Design the part that joins the pan drive to the tilt servo. Datum: the pan axis and the face of the pan drive disc, 20 mm across, with four tapped M3 holes on a 14 mm circle and a screw in its middle, whose head stands on that face; all screw heads are 5.6 mm wide and 2.4 mm high. The tilt servo's shaft lies square to the pan axis. Its case is 40.7 × 20 mm, with the shaft 10.25 mm from mid-length. Its tabs take M3 screws on 48.6 × 10 mm, centred on the case, and the case extends 27.2 mm behind the tabs' undersides. In line with the shaft, 33.2 mm behind those undersides, an M3 screw must clamp a bearing's inner ring, 4.4 mm across; the outer ring and the shields turn, and the shields lie 0.25 mm back from the inner ring's face. A yoke swings round everything, 50 mm from the tilt axis inside. Either axis can stall at 1.08 N·m. Dry rooms, 0 to 55 °C. We need 50,000 a year.

Three faces are needed: a floor on the disc, ears under the tabs and a back wall for the pivot. One blank of 2 mm aluminium 5052-H32, pressed in a progressive die, gives all three, and M3 threads get four turns, so no nuts are needed.

The tilt axis is 14.8 mm above the disc: 2 mm floor, 2.4 mm screw heads, 0.4 mm air and half the case. The servo is centred lengthwise on the pan axis, so both ends swing equally.

The ears are 8 mm wide and 42 mm apart, which passes the 40.7 mm case. A stall loads each ear with 1,080 / 48.6 = 22 N.

The wall's outer face is 13 mm behind the pan axis. The disc's rear hole ends at 8.6 mm and the bend starts at 9. That is too near for a screw: its head would reach 7 + 2.8 = 9.8 mm, on to the bend, and bending may pull the hole oval. So the rear hole stays empty, and the two side holes take the screws, each loaded with 1,080 / 14 = 77 N at a stall. A drawn collar, 5 mm across and 0.4 mm high, touches only the bearing's inner ring, since the shields that it overhangs by 0.3 mm lie 0.25 mm back, and lengthens the thread to 2.4 mm. Floor and wall carry further hole patterns.

The model, in FreeCAD:

```python
"""Multipurpose bracket. Origin on the pan axis under the floor; x along the tilt servo, y along its shaft."""

import math

import FreeCAD as App
import Part
from FreeCAD import Vector

SHEET = 2
BEND_R = 2  # inside radius, the least that 5052-H32 bears
RING_BORE = 8  # the servo-horn pattern: an 8 mm hole, and four for M3 on a 14 mm circle
RING_R = 7
HOLE_D = 3.2
M3 = 3
U_SPAN = 57
FLOOR_L = 58
WALL_OUT = 13  # pan axis to the outside of the back wall
WALL_L = 42
WALL_H = 26.5
WING_BACK = 6  # pan axis to the back edge of the wings
TONGUE_L = 38
TONGUE_OUT = 23.5
FLOOR_RINGS = (10.8, 11)  # the two forward hole rings, along and across
WING_HOLE_D = 4
WING_HOLE_ROWS = (0.5, 10.5)
EAR_W = 8
EAR_H = 25
EAR_SLOT_END = 15
TILT_HEIGHT = 14.8  # underside of the floor to the tilt axis; the servo clears the horn screws' heads by 0.4
CORNER_R = 3
CASE_X = 10.25  # shaft to the middle of the case
HIGH_SEAM = 26.5
LIP_H = 0.7
HIGH_SEAT = HIGH_SEAM + LIP_H
TAB_HOLES = (48.6, 10)  # standard-size servo mounting pattern
SPLINE_TIP = 45
HORN_H = 4.6
SOCKET_DEPTH = 3.5
HORN_FACE = SPLINE_TIP - SOCKET_DEPTH + HORN_H
IDLER_FLANGE_T = 0.9
PIVOT_COLLAR_D, PIVOT_COLLAR_H = 5, 0.4  # drawn from the back wall and tapped M3; it bears on the inner ring only
IDLER_ARM = -WALL_OUT - PIVOT_COLLAR_H - IDLER_FLANGE_T - SHEET  # its outer face
DRIVEN_ARM = IDLER_ARM + U_SPAN - SHEET  # its inner face
TILT_SERVO_Y = DRIVEN_ARM - HORN_FACE
EAR_OUT = TILT_SERVO_Y + HIGH_SEAT


def horn_pattern(x, y):
    holes = [Part.makeCylinder(RING_BORE / 2, SHEET, Vector(x, y, 0))]
    for dx, dy in CROSS[1:]:
        holes.append(Part.makeCylinder(HOLE_D / 2, SHEET, Vector(x + dx, y + dy, 0)))
    return holes


FLOOR_RING_SPOTS = [(0, 0), (FLOOR_RINGS[0], FLOOR_RINGS[1]), (-FLOOR_RINGS[0], FLOOR_RINGS[1])]
WING_HOLE_SPOTS = [(side * TAB_HOLES[0] / 2, y) for side in (-1, 1) for y in WING_HOLE_ROWS]
EAR_HOLE_SPOTS = [(side * TAB_HOLES[0] / 2, TILT_HEIGHT + row * TAB_HOLES[1] / 2) for side in (-1, 1) for row in (-1, 1)]
CROSS = [(0, 0), (RING_R, 0), (-RING_R, 0), (0, RING_R), (0, -RING_R)]
PIVOT_SPOT = (CASE_X, TILT_HEIGHT)
WALL_HOLE_SPOTS = [(side * CASE_X + x, TILT_HEIGHT + z) for side in (-1, 1) for x, z in CROSS if (side, x, z) != (1, 0, 0)]


def flange_section(outside, inward, height):
    """A flange with its bend, seen along x: outside is the y of its outer face, inward the way to the floor."""
    outer_r = BEND_R + SHEET
    start, inside = outside + inward * outer_r, outside + inward * SHEET
    c = math.sqrt(0.5)
    outer_mid = Vector(0, start - inward * outer_r * c, outer_r - outer_r * c)
    inner_mid = Vector(0, start - inward * BEND_R * c, outer_r - BEND_R * c)
    outer_end, inner_end = Vector(0, outside, outer_r), Vector(0, inside, outer_r)
    low, high = Vector(0, start, 0), Vector(0, start, SHEET)
    edges = [Part.Arc(low, outer_mid, outer_end).toShape()]
    edges += Part.makePolygon([outer_end, Vector(0, outside, height), Vector(0, inside, height), inner_end]).Edges
    edges += [Part.Arc(inner_end, inner_mid, high).toShape(), Part.makeLine(high, low)]
    return Part.Face(Part.Wire(edges))


def upright_edges(shape, spots):
    """The floor's upright edges at these spots, on both sides of x = 0."""
    return [e for e in shape.Edges
            if abs(e.CenterOfMass.z - SHEET / 2) < 0.01
            and (round(abs(e.CenterOfMass.x), 3), round(e.CenterOfMass.y, 3)) in spots]


bend = BEND_R + SHEET
ear_in, end = FLOOR_L / 2 - EAR_W, FLOOR_L / 2
side = [(WALL_L / 2, bend - WALL_OUT), (WALL_L / 2, -WING_BACK), (end, -WING_BACK), (end, EAR_OUT - bend), (ear_in, EAR_OUT - bend),
        (ear_in, EAR_SLOT_END), (TONGUE_L / 2, EAR_SLOT_END), (TONGUE_L / 2, TONGUE_OUT)]
slot_x, slot_r = (ear_in + TONGUE_L / 2) / 2, (ear_in - TONGUE_L / 2) / 2

right = [Vector(x, y, 0) for x, y in side]
left = [Vector(-x, y, 0) for x, y in reversed(side)]
outline = Part.makePolygon(right[:6]).Edges
outline.append(Part.Arc(right[5], Vector(slot_x, EAR_SLOT_END - slot_r, 0), right[6]).toShape())
outline += Part.makePolygon(right[6:] + left[:2]).Edges
outline.append(Part.Arc(left[1], Vector(-slot_x, EAR_SLOT_END - slot_r, 0), left[2]).toShape())
outline += Part.makePolygon(left[2:] + right[:1]).Edges
floor = Part.Face(Part.Wire(outline)).extrude(Vector(0, 0, SHEET))
floor = floor.makeFillet(CORNER_R, upright_edges(floor, [(end, -WING_BACK), (TONGUE_L / 2, TONGUE_OUT)]))
floor = floor.makeFillet(SHEET / 2, upright_edges(floor, [(WALL_L / 2, -WING_BACK)]))

# Back wall and the two ears for the servo's tabs
wall = flange_section(-WALL_OUT, 1, WALL_H).translated(Vector(-WALL_L / 2, 0, 0)).extrude(Vector(WALL_L, 0, 0))
ears = [flange_section(EAR_OUT, -1, EAR_H).translated(Vector(x, 0, 0)).extrude(Vector(EAR_W, 0, 0)) for x in (-end, ear_in)]
bracket = floor.multiFuse([wall] + ears).removeSplitter()
bracket = bracket.makeFillet(CORNER_R, [e for e in bracket.Edges if e.CenterOfMass.z > EAR_H - 0.1 and e.BoundBox.XLength < 0.01])

holes = []
for x, y in FLOOR_RING_SPOTS:
    holes += horn_pattern(x, y)
for x, y in WING_HOLE_SPOTS:
    holes.append(Part.makeCylinder(WING_HOLE_D / 2, SHEET, Vector(x, y, 0)))
for x, z in WALL_HOLE_SPOTS:
    holes.append(Part.makeCylinder(HOLE_D / 2, SHEET, Vector(x, -WALL_OUT, z), Vector(0, 1, 0)))

x, z = PIVOT_SPOT
collar = Part.makeCylinder(PIVOT_COLLAR_D / 2, PIVOT_COLLAR_H, Vector(x, -WALL_OUT, z), Vector(0, -1, 0))
bracket = bracket.fuse(collar).removeSplitter()
holes.append(Part.makeCylinder(M3 / 2, 2 * SHEET, Vector(x, -WALL_OUT - SHEET, z), Vector(0, 1, 0)))  # tapped M3
for x, z in EAR_HOLE_SPOTS:  # tapped M3
    holes.append(Part.makeCylinder(M3 / 2, SHEET, Vector(x, EAR_OUT, z), Vector(0, -1, 0)))

result = bracket.cut(holes)
Part.show(result)
```
